- Front of a robot wrist: holds the tool shaft's front bearing and encloses its gears.
- Datum: z forward on the tool axis from the pitch axis, x up, y across.
- Housing edge at z = 28: y ±21, x −31 to 22, corners cut 11. Four tongues (6.4 wide, |y| 15 to 19) reach z = 37.2 at x −16 and 7, with M2.5 threads and hollow dowels, 4 across and 2.5 long, at z = 33.
- Bearing 15 x 21 x 4, rear face at z = 43.5. The tool flange turns at z = 49, and the tips of its four screws, on a radius of 23.3, at z = 48.5.
- Wheel: 28.7 across, to z = 41.4. Pinion: 8.3 across at (−16, 7.1), shaft to z = 42.7.
- Motor plate: x −23 to 19.5, y ±14.5, upper corners cut 5.5; front face at z = 34.2; M2 screws at (15, 9.5), (−14, −11.5); 3 mm dowels to z = 39.2 at (15, −9.5), (−19.5, −5). Motor screw heads, 4 across and 1.9 high, at (−16, 2.6), (−16, 11.6).
- Bearing load 50 N; 0.8 N m at the housing.
- Quantity: 150 a year.

The cap is cover, gear case and bearing housing at once, so the bearing's place relative to the motor plate matters most. It is sintered in PA12. Then the bearing seat is bored to 20.91 mm from the front, for a 0.09 mm press, the plate's two dowel holes are reamed to 3.02, and the four side holes for the hollow dowels to 4.02.

Behind z = 34.2 the cap is a shell with 2 mm walls that takes the motor plate. Ahead of that it stays solid, with pockets for the gears: 29.7 mm round the wheel, which leaves 0.5 mm, and 10.3 round the pinion. Two small pockets clear the motor's screw heads. M2 inserts take the plate's screws.

The front ends at z = 48, 1 mm behind the turning flange and 0.5 mm behind the tips of its screws. At each side screw the head is sunk 0.5 mm, which leaves 1.5 mm of wall round the hollow dowel. The dowel carries the seam's load into the tongue.

Each tongue is 4 mm thick. A pocket of the same 4 mm ahead of z = 34.2 would leave it no play, and sintered faces can't be trusted to fit like that. So the pockets reach in to |y| = 14.7, for 0.3 mm of play, and the side screws draw the tongues out against the wall. The corner of each upper pocket would leave a wall of only 0.3 mm to the wheel's pocket, so it is opened into it, and the tongue stays 1.1 mm clear of the teeth. The lower one at +y would leave 0.6 mm to the pocket of a motor screw's head, so it is opened into that, and its tongue stays 1.4 mm clear of the head.

CAD program (build123d, mm):

```python
"""Wrist cap. The origin lies on the pitch axis, as in the brief, but here forward is -x and up is z."""

import math
from functools import cache
from types import SimpleNamespace as Sizes
from build123d import *

ROLL_OFFSET = 19.5  # the elbow's pitch axis to its roll axis
WALL = 2.5  # load-bearing walls
THIN = 2  # walls of the wrist
SEAM = 0.3  # edge break that marks a seam
SLIP = 0.3  # play between printed faces
LEAD = 0.4  # lead-in chamfer
PRESS_PLASTIC = 0.09  # interference of a bearing in plastic
SLIP_PIN = 0.02  # play of a dowel in the part that comes off it, F7
CLEAR = {1.6: 1.8, 2: 2.4, 2.5: 2.9, 3: 3.4, 4: 4.5}  # clearance holes, ISO 273
INSERT_LENGTH = {2: 3, 2.5: 4, 3: 5, 4: 6}  # heat-set inserts, in a hole of d + 1
SPOT = 5.4
LUG = 6.4  # lugs and tongues that take a side screw
KEY_LUG = 4.2
SEAM_DOWEL, SEAM_WALL, SHORT_INSERT = (2.7, 4, 2.5), 1.5, 3  # a hollow dowel round each screw of a cap takes the pull: bore, outside, length; its length in the wall
ELBOW = Sizes(top=45, bottom=-6, rear=23, corners=(21, 12), side=24, facet=11, low_facet=5, hub=23.1, axis=ROLL_OFFSET, wall=WALL,
              seam=-38.5, front=-66.5, edge=4.5, screw_x=-42.5, screw_z=(2.8, 29.5))
WRIST = Sizes(top=22, bottom=-31, rear=22, corners=(22, 18), side=21, facet=11, low_facet=11, hub=22.6, axis=0, wall=THIN,
              seam=-28, front=-48, edge=2, screw_x=-33, screw_z=(-16, 7))
MOTOR_16 = Sizes(name="16 mm motor", d=16, flats=16, length=42, gearbox=18, offset=0, boss=(6, 1.8), shaft=3, seat=2.4, reach=7.4, screw=2, holes=5.5, grip=4,
                 rpm=48, torque=0.36, peak=0.6, grams=34, sold="planetary gear motor 16 mm, shaft in ball bearings, 12 V, 48 rpm, 0.36 N m, 0.35 A")
MOTOR_12 = Sizes(name="12 mm motor", d=12, flats=10, length=24, gearbox=9, offset=0, boss=(4, 0.8), shaft=3, seat=4.2, reach=10, screw=1.6, holes=4.5, grip=1.5,
                 rpm=80, torque=0.09, peak=0.2, grams=10, sold="micro metal gear motor N20, high power, 12 V, 80 rpm, 0.09 N m, 0.25 A")
WASHER = (1.7, 4, 0.3)
J4 = Sizes(name="Forearm", shell=ELBOW, bearing=(20, 27, 4), seat=62, module=0.6, teeth=44, pinion=12, face=7, width=7, motor=MOTOR_16, angle=33, turn=0,
           plate_z=44.7, web=2, slip_z=60.5, screws=[(-13.5, 12.5), (-13.5, -12.5), (11.5, -13.5)], pins=[(-18, 0), (17.5, -6)], pegs=[(12.5, -3), (16.5, -13)],
           plate=[(22.5, -11, 3), (22.5, 11.5, 3), (17, 17, 3), (-15, 17, 3), (-22, 10, 3), (-22, -10, 3), (-15, -17, 3), (16.5, -17, 3)])
J6 = Sizes(name="Tool", shell=WRIST, bearing=(15, 21, 4), seat=43.5, module=0.5, teeth=56, pinion=14, face=5, width=4, motor=MOTOR_12, angle=156, turn=-156,
           plate_z=29.2, web=1.5, slip_z=35.5, screws=[(15, 9.5), (-14, -11.5)], pins=[(15, -9.5), (-19.5, -5)], pegs=[(-13.5, -3.5), (-7.5, -11)],
           plate=[(19.5, -9, 3), (19.5, 9, 3), (14, 14.5, 3), (-23, 14.5, 3), (-23, -8, 3), (-16.5, -14.5, 3), (14, -14.5, 3)])
SHIFT = 0.3
GEAR_ROOM = 0.5
ROLL_PLATE = 5
PLATE_PIN = (3, 10)
TAIL_PROUD = 0.8
PINION_BEARING = (5, 9, 3)
TAIL_MARGIN = 1.2
CLIP = 1
ROLL_MAGNET = (8, 4)  # bore and width
ROLL_THICK = 1
SPACER = (2.2, 4, 3)
HERE = Location()
FORWARD = Rot(0, -90, 0)  # z along a roll axis, x upward
FLIP = Rot(180, 0, 0)
NEAR, FAR = -1, 1
ADD = Mode.ADD
CUT = Mode.SUBTRACT


def facing(origin, normal, x=(1, 0, 0)):
    return Plane(origin, x_dir=x, z_dir=normal).location


def sideways(x, half, z, side):
    """A place on the near or far side of a link, with z pointing out of it."""
    return facing((x, side * half, z), (0, side, 0))


def polar(radius, angle):
    return radius * math.cos(math.radians(angle)), radius * math.sin(math.radians(angle))


def spots(points, frame=HERE, z=0):
    return [frame * Pos(x, y, z) for x, y in points]


def rod(d, z0, z1, places=(HERE,), mode=ADD):
    """Adds, or cuts, a cylinder along z at each place."""
    with Locations(*[p * Pos(0, 0, (z0 + z1) / 2) for p in places]):
        Cylinder(d / 2, abs(z1 - z0), mode=mode)


def bore(d, z0, z1, places=(HERE,)):
    rod(d, z0, z1, places, CUT)


def block(xs, ys, zs, places=(HERE,), mode=ADD):
    """Adds, or cuts, a box between the given limits at each place."""
    with Locations(*[p * Pos(*[sum(span) / 2 for span in (xs, ys, zs)]) for p in places]):
        Box(*[abs(b - a) for a, b in (xs, ys, zs)], mode=mode)


def outline(points, plane=Plane.XY):
    """A polygon; a corner given as (x, y, radius) is rounded."""
    with BuildSketch() as sketch:
        with BuildLine():
            Polyline([p[:2] for p in points], close=True)
        make_face()
        for x, y, radius in [p for p in points if len(p) > 2]:
            fillet(sketch.vertices().sort_by_distance((x, y, 0))[0], radius)
    return plane.location * sketch.face()


def prism(face, start, end, mode=ADD, way=(0, 0, 1)):
    extrude(Pos(Vector(way) * start) * face, amount=end - start, dir=way, mode=mode)


def turned(profile, places=(HERE,), mode=ADD):
    """Revolves a profile of (radius, z) about z at each place."""
    solid = Solid.revolve(outline(profile, Plane.XZ), 360, Axis.Z)
    add([p * solid for p in places], mode=mode)


def inset(points, by):
    """A convex polygon, given anticlockwise, with every side moved inward."""
    moved = []
    for a, b, c in zip(points[-1:] + points, points, points[1:] + points[:1]):
        u, v = (Vector(b) - Vector(a)).normalized(), (Vector(c) - Vector(b)).normalized()
        shift = Vector(-u.Y - v.Y, u.X + v.X) * (by / (1 + u.dot(v)))
        moved.append((b[0] + shift.X, b[1] + shift.Y))
    return moved


def faceted(rows, plane=Plane.XY, mode=ADD):
    """A ruled loft through polygons, given as (height on the plane, points)."""
    loft([outline(points, plane.offset(height)) for height, points in rows], ruled=True, mode=mode)


def housing_plan(size, less=0):
    """Section of the elbow or wrist housing, in y and z."""
    right = [(size.side - size.low_facet, size.bottom), (size.side, size.bottom + size.low_facet), (size.side, size.top - size.facet), (size.side - size.facet, size.top)]
    return inset(right + [(-y, z) for y, z in right[::-1]], less)


@cache
def cap_body(wrist):
    size = WRIST if wrist else ELBOW
    with BuildPart() as body:
        faceted([(size.front, housing_plan(size, size.edge)), (size.front + size.edge, housing_plan(size)),
                 (size.seam - 2 * SEAM, housing_plan(size)), (size.seam, housing_plan(size, 2 * SEAM))], Plane.YZ)
    return body.part


def shoulder_of(bearing, ring):
    """Diameter of a shoulder that touches only the inner (0) or only the outer (1) ring."""
    return round(bearing[0] + (bearing[1] - bearing[0]) * (0.28, 0.72)[ring], 1)


def roll_levels(drive):
    """Heights in a roll drive: the plate's front, the motor's face, and the backs of pinion, wheel, tail bearing, circlip, magnet and board."""
    front = drive.plate_z + ROLL_PLATE
    pinion, tail = front - drive.web + drive.motor.seat, drive.plate_z - TAIL_PROUD
    return Sizes(front=front, motor=front - drive.web, pinion=pinion, wheel=pinion + (drive.face - drive.width) / 2, room=pinion + drive.face + LEAD,
                 tail=tail, clip=tail - CLIP, magnet=tail - CLIP - TAIL_MARGIN - ROLL_MAGNET[1], board=drive.plate_z - SPACER[2] - ROLL_THICK)


def pinion_centre(drive):
    return polar(drive.module * (drive.teeth + drive.pinion) / 2, drive.angle)


def roll_motor_seat(drive):
    return Pos(*pinion_centre(drive), roll_levels(drive).motor) * Rot(0, 0, drive.angle + drive.turn)


def motor_screws(motor):
    return [(motor.offset, side * motor.holes) for side in (-1, 1)]


def roll_axis(drive):
    return Pos(0, 0, drive.shell.axis) * FORWARD


def cap_screws(size, depth):
    return [sideways(size.screw_x, size.side - depth, z, side) for side in (NEAR, FAR) for z in size.screw_z]


def cap_seats(size, depth=0):
    """Where the heads of a cap's screws bear, or so much deeper."""
    return cap_screws(size, size.wall - SEAM_WALL + depth)


TONGUE_THICK = SEAM_DOWEL[2] - SEAM_WALL + SHORT_INSERT  # a housing's tongue holds the dowel's end, and the insert under it


def insert_holes(d, places):
    """A hole for a heat-set insert under each place, with room for the screw's tip."""
    bore(d + 1, -INSERT_LENGTH[d], 0, places)
    bore(CLEAR[d], -INSERT_LENGTH[d] - 2.2, 0, places)


def bearing_seat(bearing, frame, depth, through):
    """A seat for the outer ring under the frame's origin, with a lead-in and a shoulder."""
    r, shoulder = (bearing[1] - PRESS_PLASTIC) / 2, shoulder_of(bearing, 1) / 2
    turned([(0, 0), (r + LEAD, 0), (r, -LEAD), (r, -depth), (shoulder, -depth), (shoulder, -through), (0, -through)], [frame], CUT)


drive = J6

size, axis, z = drive.shell, roll_axis(drive), roll_levels(drive)
pinion = spots([pinion_centre(drive)], axis)
with BuildPart() as shell:
    add(cap_body(drive is J6))
    prism(outline(housing_plan(size, size.wall), Plane.YZ), -z.front, size.seam, CUT, (1, 0, 0))  # ahead of this the cap is the gear case
    bore(drive.module * (drive.teeth + 2 - 2 * SHIFT) + 2 * GEAR_ROOM, z.front, z.room, [axis])
    bore(drive.module * (drive.pinion + 2 + 2 * SHIFT) + 4 * GEAR_ROOM, z.front, max(z.room, z.motor + drive.motor.reach + GEAR_ROOM), pinion)
    bore(drive.bearing[0] + 2 * GEAR_ROOM, z.room, drive.seat, [axis])
    bearing_seat(drive.bearing, axis * Pos(0, 0, -size.front), -size.front - drive.seat, -size.front - drive.seat + SLIP)
    if drive is J4:
        bearing_seat(PINION_BEARING, pinion[0] * Pos(0, 0, z.room) * FLIP, PINION_BEARING[2], PINION_BEARING[2] + SLIP)
    else:  # room for the heads of the motor's screws
        bore(WASHER[1] + 2 * GEAR_ROOM, z.front, z.pinion, spots(motor_screws(drive.motor), axis * Pos(0, 0, -z.motor) * roll_motor_seat(drive)))
    insert_holes(2, [p * FLIP for p in spots(drive.screws, axis, z.front)])
    bore(PLATE_PIN[0] + SLIP_PIN, z.front, drive.plate_z + PLATE_PIN[1] + 1.5, spots(drive.pins, axis))
    block((-KEY_LUG - SLIP, 10), (-LUG / 2 - 0.15, LUG / 2 + 0.15), (-TONGUE_THICK - SLIP, 0), cap_screws(size, size.wall), CUT)
    if drive is J6:  # where a tongue's pocket would leave a thin wall, it is opened into the wheel's pocket or a screw head's
        (x, y), high, reach = pinion_centre(drive), size.screw_z[1], size.side - size.wall - TONGUE_THICK
        block((high - LUG / 2 - 0.15, high), (-reach, reach), (z.front, KEY_LUG + SLIP - size.screw_x), [axis], CUT)
        block((x - WASHER[1] / 2, x + WASHER[1] / 2), (y, reach), (z.front, z.pinion), [axis], CUT)
    bore(SPOT, 0, size.wall, cap_seats(size))
    bore(SEAM_DOWEL[1] + SLIP_PIN, -SEAM_WALL, 0, cap_seats(size))

result = shell.part
```
